- Carries a sprung soldering iron on a robot's tool. The iron leans 50 degrees from upright and slides along its own axis.
- Datum: the iron's tip, measured up along its axis (z), and the iron's centre plane (x). The seats of rail and arc lie in one plane, 30 mm beside the axis.
- A 12 mm miniature rail, 70 mm long, centred on z = 112, parallel to the iron; M3 screws every 25 mm.
- The tool's adjusting arc lies on the same side, with two screw holes for M4 at x = ±10, z = 166.
- A spring housing seats on a face at x = 18, with M3 screws at z = 83 and 98, 4 mm behind that plane.
- Worst case: the vertical drive stalls with the tip on something hard, 335 N upright.
- Hot iron nearby, flux fumes. Brackets for a camera or fume pipe may be added later.
- 300 a year.

Rail and arc seat in one plane, so a flat plate joins them: 36 mm wide, which puts its edge at the spring housing, and 103.5 mm long, from just below the rail to just past the arc's screws.

When the drive stalls, 335 × sin 50° = 257 N acts across the iron. At the arc's screws that makes 257 × 166 = 43 N m, and about 31 MPa in the plate beside the two holes. The 215 N along the iron, 34 mm off the plate's middle, adds about 25 MPa. The 7.9 mm of 6061 is strong enough, and gives the rail's blind M3 threads 5.3 mm. The two screws are the weaker place: 20 mm apart, each sees 2.1 kN across, and one of them 2.2 kN with its share of the 215 N. A stainless M4 screw (A2-70) clamps with about 2.8 kN and at a friction of 0.2 holds less than 0.6 kN, so a stall does shift the joint within its clearance: 0.25 mm at each screw, 10 mm from the middle, is 4 mm at the tip. After any stall the tip must be set anew. The screws then carry the load in shear; they break at about 3.7 kN but yield at about 2.3 kN, so whether they stay straight needs a test.

Six spare M3 threads serve later brackets. They stand 10 mm to either side of the centre line. On the line itself there are no plain holes for larger screws: the rail lies over it from z = 77 to 147, so no bracket could be bolted through a 5.5 mm hole at z = 79 or 120.

It is milled from flat bar in two set-ups, and the edge holes for the spring housing are drilled in a jig.

The part in build123d (millimetres):

```python
"""Iron plate."""

from build123d import *

T8 = 7.94
PITCH = {3: 0.5, 4: 0.7, 5: 0.8, 6: 1, 8: 1.25}
RIGHT = (1, 0, 0)
BACK = (0, 1, 0)


def grid(xs, ys):
    return [(x, y) for x in xs for y in ys]


def corners(across, along, x=0, y=0):
    return grid((x - across / 2, x + across / 2), (y - along / 2, y + along / 2))


def row(pitch, count, middle=0):
    return [middle + pitch * (k - (count - 1) / 2) for k in range(count)]


RAIL12 = dict(w=12, h=8, pitch=25, m=3, sink=4.5, step=1.2, top=13, gap=3, wide=27, long=45.4, holes=corners(20, 20), deep=3.5)
IRON_PLATE, IRON_PLATE_W, IRON_PLATE_SCREWS = (68.5, 172), 36, grid(row(20, 2), [166])
IRON_SPARE_HOLES = grid(row(20, 2), (93, 103, 149))  # clear of the rail, which covers the centre line
IRON_RAIL_MID = 112
IRON_RAIL_SCREWS = row(RAIL12["pitch"], 3, IRON_RAIL_MID)
BUFFER_SCREWS = (83, 98)


def span(width, middle=0):
    return middle - width / 2, middle + width / 2


def spots(way, level, points):
    """Places on a face that looks along `way` and lies at `level`; the points give the other two coordinates."""
    axis = [abs(v) for v in way].index(1)
    return [Plane((*p[:axis], level, *p[axis:]), x_dir=BACK if axis == 0 else RIGHT, z_dir=way).location for p in points]


def drill(places, d, depth):
    with Locations(*places):
        Cylinder(d / 2, depth, align=(Align.CENTER, Align.CENTER, Align.MAX), mode=Mode.SUBTRACT)


def tap(places, m, depth, blind=False):
    drill(places, m, depth)
    if blind:
        drill(places, m - PITCH[m], depth + 3 * PITCH[m])


def window(xs, ys, radius, mode=Mode.SUBTRACT):
    with Locations((sum(xs) / 2, sum(ys) / 2)):
        RectangleRounded(abs(xs[1] - xs[0]), abs(ys[1] - ys[0]), radius, mode=mode)


with BuildPart() as plate:
    with BuildSketch(Plane.XZ):
        window(span(IRON_PLATE_W), IRON_PLATE, 1.5, Mode.ADD)
    extrude(amount=T8)
    tap(spots(BACK, 0, IRON_PLATE_SCREWS), 4, T8)
    tap(spots(BACK, 0, IRON_SPARE_HOLES), 3, T8)
    tap(spots(BACK, 0, grid([0], IRON_RAIL_SCREWS)), 3, 5.3, blind=True)
    tap(spots(RIGHT, IRON_PLATE_W / 2, [(-T8 / 2, z) for z in BUFFER_SCREWS]), 3, 7, blind=True)

result = plate.part
```
